A closed duct takes eleven cables and hoses from a robot's turret to the shoulder axis. This part is the duct's back. It also holds the bush on which the turning arm's seal runs.

Datum: shoulder axis; x forward, z up, in mm.
- Turret flange: 62 mm cable port at (-198, -139), its mouth bored to 68 mm, 16 mm deep, for a rubber gland that this plate keeps in; M6 threads at (-250, -172), (-250, -114), (-146, -152), (-148, -100); 6 mm dowels at (-252, -143), (-146, -126).
- Bush: 70 mm, true to the axis; three M4 screws on an 82 mm circle.
- Cast cover: 70 mm radius round the axis, tapering to 60 mm half width at (-166, -128) and ending 110 mm further on. Five M6 screws reach 7 mm past its seam.
- Cable clamp: two M4 screws, 64 mm apart, about (-104, -96).
- The arm turns 6 mm behind the flange's plane.
- Coolant spray, IP56. 300 yearly.

The bush sits 242 mm from the port, yet must run true in its seal. So the plate is located by two reamed dowel holes, and the bush by a bore of 70.04 mm made to the same datum. The screws only clamp.

I use 8 mm 5052-H32 sheet. The cover's M6 screws reach 7 mm into it, so they get full thread and don't come out on the side where the arm turns. Thin sheet would need inserts or nuts there. All other threads are tapped in the plate too, since nobody can reach a nut behind it.

The outline follows the cover's seam, so the gasket has a flat land all round. The four screws to the turret have their heads inside the duct, away from the spray. A laser cuts the outline and the 62 mm port; then the fitted holes are bored and reamed, the threads tapped and the plate painted, with those holes and threads masked: a coat of 0.06 mm would take 0.12 mm off a bore that has 0.04 mm of play.

The model, in build123d:

```python
"""Shoulder plate, drawn flat about the shoulder axis: y is the brief's z, and z = 0 is the face that lies on the turret."""

import math
from collections import namedtuple
from build123d import *

SHOULDER_X, SHOULDER_Z = 150, 420  # the shoulder axis (J2), from the foot of the turret's axis; the port, and the plate's screws and dowels, are given from that foot too
PLAY = 0.04


def polar(radius, angle, about=(0, 0)):
    return about[0] + radius * math.cos(math.radians(angle)), about[1] + radius * math.sin(math.radians(angle))


def circle_of(pcd, count, first=0, about=(0, 0)):
    return [polar(pcd / 2, first + 360 * k / count, about) for k in range(count)]


def rounded(points, place, closed=False):
    """Edges through points (a, b) or (a, b, corner radius), set in space by place(a, b)."""
    runs = []
    for k, p in enumerate(points):
        at = place(*p[:2])
        if len(p) < 3:
            runs.append([at])
            continue
        back, on = [(place(*points[j % len(points)][:2]) - at).normalized() for j in (k - 1, k + 1)]
        half = math.radians(back.get_angle(on)) / 2
        runs.append([at + back * (p[2] / math.tan(half)), at + (back + on).normalized() * (p[2] / math.sin(half) - p[2]), at + on * (p[2] / math.tan(half))])
    edges = []
    for k, run in enumerate(runs):
        if len(run) == 3:
            edges.append(Edge.make_three_point_arc(*run))
        if closed or k < len(runs) - 1:
            edges.append(Edge.make_line(run[-1], runs[(k + 1) % len(runs)][0]))
    return edges


Bolts = namedtuple("Bolts", "way head joint spots size length")  # head: the level it bears on; joint: where its thread begins
Metric = namedtuple("Metric", "pitch clear head sink key")  # ISO 261 pitch, ISO 273 hole, ISO 4762 head, counterbore, key
Pins = namedtuple("Pins", "way joint spots d length fit", defaults=(0.02,))
M = {3: Metric(0.5, 3.4, 5.5, 6.5, 2.5), 4: Metric(0.7, 4.5, 7, 8, 3), 5: Metric(0.8, 5.5, 8.5, 10, 4), 6: Metric(1, 6.6, 10, 11, 5),
     8: Metric(1.25, 9, 13, 15, 6), 10: Metric(1.5, 11, 16, 18, 8), 12: Metric(1.75, 13.5, 18, 20, 10)}


def pin_hole(pins, mate):
    return pins.d + (pins.fit if mate else -pins.fit)


def own(bolts, level, about=(0, 0)):
    """The same screws as seen by a piece whose origin lies at that level and spot."""
    return bolts._replace(head=bolts.head - level, joint=bolts.joint - level, spots=[(u - about[0], v - about[1]) for u, v in bolts.spots])


J2_AT = (SHOULDER_X, SHOULDER_Z)
DUCT_BACK = -186
DUCT_SEAM = -194
DUCT_BEVEL = 22
DUCT_LEAN, DUCT_ROOT = math.tan(math.radians(3.5)), 18  # the flanks' lean, and how far behind the seam the tail's bend is centred; for draft
SHOULDER_DUCT = [(0, 0, 226, 70, 94), (-33, -34, 225, 69, 94), (-68, -67, 221, 67, 94), (-104, -96, 214, 64, 94), (-136, -116, 206, 62, 94), (-166, -128, 194, 60, 94)]
Ring = namedtuple("Ring", "d od width")
DUCT_SEAL = Ring(70, 90, 10)
PORT_AT, PORT_D = (-48, 281), 62  # from the turret into the shoulder duct
SHOULDER_PLATE_SCREWS = Bolts("-y", DUCT_SEAM, DUCT_BACK, [(-100, 248), (-100, 306), (4, 268), (2, 320)], 6, 20)
SHOULDER_PLATE_DOWELS = Pins("-y", DUCT_BACK, [(-102, 277), (4, 294)], 6, 16)  # they put the cable bush on the axis
BUSH_T = 3
BUSH_SCREWS = Bolts("-y", DUCT_SEAM - BUSH_T, DUCT_SEAM, circle_of(82, 3, 45), 4, 10)
SADDLE_PITCH = 64
SHOULDER_SADDLE = SHOULDER_DUCT[3]


def beside(row, side):
    """A screw's spot at the edge of a duct."""
    return polar(row[3] - 12, row[2] + 90 * side, row[:2])


SHOULDER_DUCT_SCREWS = Bolts("-y", DUCT_SEAM - 73, DUCT_SEAM, [polar(58, 100), polar(58, -12), beside(SHOULDER_DUCT[2], 1), beside(SHOULDER_DUCT[5], 1), beside(SHOULDER_DUCT[5], -1)], 6, 80)
Flat = namedtuple("Flat", "thickness outline cutouts holes tapped fitted", defaults=((), (), (), ()))


def clear(bolts, about=(0, 0)):
    return M[bolts.size].clear, own(bolts, 0, about).spots


def saddle_holes(at, heading):
    return [polar(s * SADDLE_PITCH / 2, heading + 90, at) for s in (1, -1)]


def footprint(rows, tail):
    """The outline of a duct at its seam."""
    left, right = [[polar(row[3], row[2] + turn, row[:2]) for row in rows] for turn in (90, -90)]
    edges, last = [Edge.make_three_point_arc(left[0], polar(rows[0][3], rows[0][2] + 180), right[0])], rows[-1]
    for side in (left, right):
        edges += [Edge.make_line(*side[:2])] * (len(side) % 2 == 0) + [Edge.make_three_point_arc(*side[k:k + 3]) for k in range(1 - len(side) % 2, len(side) - 1, 2)]
    if tail == "round":
        return Wire(edges + [Edge.make_three_point_arc(left[-1], polar(last[3], last[2], last[:2]), right[-1])])
    reach, half, lean = math.sqrt(last[4] * (last[4] + 2 * DUCT_ROOT)), last[3], (last[4] - DUCT_BEVEL) * DUCT_LEAN
    corners = [(0, half), (reach - DUCT_BEVEL, half - lean, 12), (reach, half - DUCT_BEVEL, 10), (reach, DUCT_BEVEL - half, 10), (reach - DUCT_BEVEL, lean - half, 12), (0, -half)]
    return Wire(edges + rounded(corners, lambda a, b: Vector(*polar(b, last[2] + 90, polar(a, last[2], last[:2])))))


def plate_fits(pins, about=(0, 0)):
    """A duct plate's bore for the cable bush, and the dowel holes that put it on the axis."""
    return [(DUCT_SEAL.d + PLAY, [(0, 0)]), (pin_hole(pins, True), [(x - about[0], z - about[1]) for x, z in pins.spots])]


SHOULDER_PLATE = Flat(DUCT_BACK - DUCT_SEAM, footprint(SHOULDER_DUCT, "bend"), [], [(PORT_D, [(PORT_AT[0] - SHOULDER_X, PORT_AT[1] - SHOULDER_Z)]), clear(SHOULDER_PLATE_SCREWS, J2_AT)],
                      [(SHOULDER_DUCT_SCREWS.size, SHOULDER_DUCT_SCREWS.spots), (BUSH_SCREWS.size, BUSH_SCREWS.spots + saddle_holes(SHOULDER_SADDLE[:2], SHOULDER_SADDLE[2]))], plate_fits(SHOULDER_PLATE_DOWELS, J2_AT))
piece = SHOULDER_PLATE

with BuildPart() as sheet:
    with BuildSketch():
        add(Face(piece.outline, list(piece.cutouts)))
        for d, spots in (*piece.holes, *piece.tapped, *piece.fitted):
            with Locations(*spots):
                Circle(d / 2, mode=Mode.SUBTRACT)
    extrude(amount=piece.thickness, dir=(0, 0, 1))

result = sheet.part
```
